In the door of a wafer pod, two port pins turn this piece by 86° to work two latch arms on opposite sides. The pins are 3.175 mm thick, stand 9.14 mm above the port and lie on a 26.72 mm circle. It turns on a 10 mm boss, between a floor at 2.5 mm and a thrust ring at 12.8 mm height. Under the boss, a screw cup 11 mm wide stands up from the floor to 4.8 mm, and the piece must clear it. Each arm has a 4.3 mm pin, reaching down to 2.9 mm, that must move from 30.5 to 23.5 mm radius. Before that, the arm's nose, with its underside at 9.5 mm, must come down from a 4.7 mm lift near 34 mm radius, where it presses with 5.5 N. Two springs with round noses of 2 mm radius reach in to about 35.8 mm from the axis and can give 1.8 mm; they must hold both end positions. Fixed pegs at 41.5 mm radius are to stop it 1.5° past each end, at up to 1.7 N·m. No grease is allowed. 10,000 a year.

Dry sliding under light load suits acetal, moulded with every track along the pull.

Each arm's pin runs in a slot 4.7 mm wide. It stays at 30.5 mm radius for the first 32° from shut, then falls to 23.5 mm by 81°. The last 5° are a dwell. The slot's walls are 2.6 mm thick, and their tops carry the nose. A ramp of 19° between 6° and 32° gives the 4.7 mm lift. With a dwell at each end, a push on the arm cannot turn the hub.

The disc is 3 mm thick and 37.5 mm in radius. V-notches with rounded bottoms, about 1.2 mm deep and 86° apart, take the spring noses. Two lugs, 6 mm wide, reach 43 mm radius to meet the pegs: 1.7 N·m puts 20 N on each if they share, about 4.5 MPa at the root. The drive holes are 3.46 mm wide above a countersink that catches the pins, and stand in barrels 9.7 mm high.

CAD program (build123d, mm):

```python
"""Cam hub."""

from math import acos, cos, degrees, radians, sin, tan
from build123d import *

DRAFT, RIB_DRAFT = 1, 0.5
PLAY = 0.3  # of moulded running fits


def polar(radius, angle):
    return radius * cos(radians(angle)), radius * sin(radians(angle))


SEAT = 20.7  # the cassette stands so high over the port
DRIVE_CIRCLE, DRIVE_HOLE, DRIVE_START, SWING = 26.72, 3.4, 16, 86  # drive pins of 3.175
OVERRUN = 1.5  # of the hub past each end of the swing, for the port's tolerance
SILL = 6
LEDGE_Z = 15.5
DOOR_WALL = 2.5
CEILING = SEAT - DOOR_WALL
CUP_D = 7
CUP_WALL = 2
CUP_TOP = 4.8
CLAMPED, FREE = 6, 32  # the hub's angles at which the rocking begins and ends
CAM_SHUT, STROKE, CAM_BEND = 30.5, 7, 10  # the track's radius when shut, its fall, and the bend that leads into the fall
DRAWN_IN = FREE + degrees(acos((CAM_SHUT - STROKE - CAM_BEND) / (CAM_SHUT - CAM_BEND)))
TRACK_W = 4.7
RAMP_W = 2.6
RAMP_R = CAM_SHUT + TRACK_W / 2 + RAMP_W
HUB_R = 37.5
HUB_Z = 2.8
HUB_T = 3
HUB_TOP = 12.5
PIVOT_D = 10
ARM_T = 3
TIP_ROOT = 134.5
ROCK = 3
ROCKER_R = 6
FULCRUM = (0, 125, LEDGE_Z - DOOR_WALL - ROCKER_R - 0.05)  # the rockers bear under the ledge
ARM_Z = SILL + (TIP_ROOT - FULCRUM[1]) * tan(radians(ROCK))  # underside of the level arm's web
KEEL_Z = ARM_Z + ARM_T
RAMP_H = (FULCRUM[1] - RAMP_R) * tan(radians(ROCK))
LUG_W = 6
LUG_R = 43
DETENT_DEPTH, DETENT_FLANK = 1.4, 30
SUB = Mode.SUBTRACT


def drafted(sketch, wide, narrow, angle=DRAFT):
    """The sketch at height wide, drawn in by the draft toward height narrow."""
    prisms = [Solid.extrude_taper(face, face.normal_at() * abs(narrow - wide), angle) for face in sketch.faces()]
    return Pos(0, 0, wide) * Part([p if p.center().Z * (narrow - wide) > 0 else p.mirror(Plane.XY) for p in prisms])


def peg(d, wide, narrow, angle=DRAFT):
    with BuildSketch() as plan:
        Circle(d / 2)
    return drafted(plan.sketch, wide, narrow, angle)


def block(length, width, wide, narrow, angle=RIB_DRAFT):
    with BuildSketch() as plan:
        Rectangle(length, width)
    return drafted(plan.sketch, wide, narrow, angle)


def track(width):
    """The way of an arm's pin over the hub, from shut to open."""
    with BuildSketch() as plan:
        with BuildLine(mode=Mode.PRIVATE) as way:
            CenterArc((0, 0), CAM_SHUT, 90 + OVERRUN, -FREE - OVERRUN)
            bend = CenterArc(polar(CAM_SHUT - CAM_BEND, 90 - FREE), CAM_BEND, 90 - FREE, FREE - DRAWN_IN)
            rest = CenterArc((0, 0), CAM_SHUT - STROKE, 90 - DRAWN_IN, DRAWN_IN - SWING - OVERRUN)
            Line(bend @ 1, rest @ 0)
        SlotArc(way.wire(), width)
    return plan.sketch


def ramp():
    """The bank that walls a track, higher than the arm's pin can lift, whichever way up the door lies. At the shut end it rises and lifts the nose."""
    top = KEEL_Z + RAMP_H
    with BuildPart() as bank:
        add(drafted(track(TRACK_W + 2 * RAMP_W), HUB_Z + HUB_T, top, RIB_DRAFT))
        half = CAM_SHUT * sin(radians(FREE - CLAMPED) / 2)
        with BuildSketch(Plane.XZ.rotated((0, 0, -(FREE + CLAMPED) / 2))) as slope:
            Polygon((half, KEEL_Z), (HUB_R, KEEL_Z), (HUB_R, top + 1), (-2 * half, top + 1), (-2 * half, top), (-half, top), align=None)
            fillet(slope.vertices().filter_by(lambda v: abs(v.X + half) < 0.1), 8)
        extrude(amount=-HUB_R, mode=SUB)
    return bank.part


low, flare = DOOR_WALL + 0.05, 2 * (CEILING - KEEL_Z) * tan(radians(RIB_DRAFT))
with BuildPart() as hub:
    with BuildSketch(Plane.XY.offset(HUB_Z)) as plan:
        Circle(HUB_R)
        for start in (0, -SWING):
            with PolarLocations(HUB_R - DETENT_DEPTH, 2, start):
                Polygon((0, 0), polar(4, DETENT_FLANK - 90), polar(4, 90 - DETENT_FLANK), align=None, mode=SUB)
        fillet(plan.vertices(), 1.5)
        Rectangle(2 * LUG_R, LUG_W, rotation=90 - SWING / 2)
    extrude(amount=HUB_T)
    with PolarLocations(0, 2):
        add(ramp())
        add(drafted(track(TRACK_W + flare), CEILING, HUB_Z, RIB_DRAFT), mode=SUB)
    add([peg(PIVOT_D + 7, HUB_Z, low), peg(PIVOT_D + 5.5, HUB_Z, HUB_TOP), Rot(0, 0, DRIVE_START) * block(DRIVE_CIRCLE, 2, HUB_Z, HUB_TOP)])
    add([peg(PIVOT_D + PLAY + 0.1, HUB_TOP, CUP_TOP, RIB_DRAFT), peg(CUP_D + 2 * CUP_WALL + 1, low, CUP_TOP + PLAY)], mode=SUB)
    with PolarLocations(DRIVE_CIRCLE / 2, 2, DRIVE_START):
        add(peg(DRIVE_HOLE + 4, HUB_Z, HUB_TOP))
        add([peg(DRIVE_HOLE + 0.08, HUB_Z, HUB_TOP, RIB_DRAFT), peg(DRIVE_HOLE + 1.8, HUB_Z, HUB_Z + 0.9, 45)], mode=SUB)

result = hub.part
```
